At the back of the robot's base is an opening with circuit boards behind it, and it needs a hood. The opening is 96 mm high and 108 mm wide, in a flat upright face 124 mm high and 148 mm wide. Count from the opening's centre.

Leads rise from a plug plate below, whose upper edge is 63 mm down, and bend into the boards. Keep 20 mm free in front of the whole opening. You have 70 mm to the rear.

People plug and unplug heavy connectors right underneath, so it gets knocked. Coolant is sprayed at it, IP65. A foam seal goes between hood and base and should be 1 mm thick when closed. Put your fixings anywhere on the face outside the opening, and we'll machine the base to suit. Volume is 1,500 a year.

Knocks from heavy plugs speak for metal. At 1,500 a year a die pays for a thin hollow shape that would be mostly chips if milled, so it is die cast in A380 and painted. The walls are 4 mm thick at the rim and on the outer face, and thin to a little over 3 mm on the rounded flanks and round the screw pockets.

It measures 118 × 140 mm with 12 mm corners. That stays on the face and ends 4 mm above the plug plate. It is 36 mm deep in the middle, and the outer face leans by 9° so that the lower end is deeper, where the leads bend in. At the shallow end 24 mm is still free.

Six M4 shoulder screws hold it, three a side at 63 mm from the middle, outside the opening. Each lies in a pocket open to the side, on a land 3 mm thick. A shoulder 4 mm long then leaves just 1 mm for the foam, however hard the screw is tightened. Pockets and holes have 2° of draft and leave the die without slides.

The part in CadQuery (millimetres):

```python
"""Connector box.

It lies on its open side: X points up the base's face and Z to the rear. The origin is at the opening's centre, where the hood meets the foam.
The tail, at -X, is the lower end.
"""

from math import cos, radians, sin
import cadquery as cq

DRAFT = 2
length, tail, corner = 118, 70, 12
height, fall, flank, wall = 36, -9, 11, 4
inset, stations = 7, (-33, 0, 33)
SCREW_LAND = 3  # what a cover keeps under its screw heads
CLEARANCE = 5.5
SCREW_HEAD = 7.5


def cover_outline(inset=0):
    outline = cq.Face.makePlane(2 * (tail - inset), length - 2 * inset)
    return outline.fillet2D(max(corner - inset, 4), outline.Vertices()).clean()


def crown(wall=0):
    """A cover's outer body, or the room under it: an elliptic flank up to a flat top that falls toward the tail, or rises if the fall is negative."""
    angles = [radians(a) for a in range(6, 77, 14)]
    layers = []
    for angle in angles:
        rise = (sin(angle) - sin(angles[0])) / (sin(angles[-1]) - sin(angles[0]))
        inset = wall + (flank - wall) * (cos(angles[0]) - cos(angle))
        place = cq.Location((0, 0, (height - wall) * rise), (0, 1, 0), -fall * rise)
        layers.append(cover_outline(inset).moved(place).outerWire())
    return cq.Workplane(obj=cq.Solid.makeLoft(layers))


def notches(wall=0):
    """The open pockets that the screw heads lie in; with a wall, the bosses round them."""
    reach = 24
    width = SCREW_HEAD + 0.5 + 2 * wall
    return (
        cq.Workplane("XY")
        .workplane(offset=-1 if wall else SCREW_LAND)
        .pushPoints([(x, side * (tail - inset + reach / 2)) for x in stations for side in (1, -1)])
        .slot2D(reach + width, width, 90)
        .extrude(height + 10, taper=-DRAFT)
    )


cover_holes = (
    cq.Workplane("XY")
    .pushPoints([(x, side * (tail - inset)) for x in stations for side in (1, -1)])
    .circle(CLEARANCE / 2)
    .extrude(SCREW_LAND + 1, taper=-DRAFT)  # runs on into the notches
)

cover_outside = crown().cut(notches()).cut(cover_holes)
cover_room = crown(wall).cut(notches(wall * 0.8))

result = cover_outside.cut(cover_room)
```
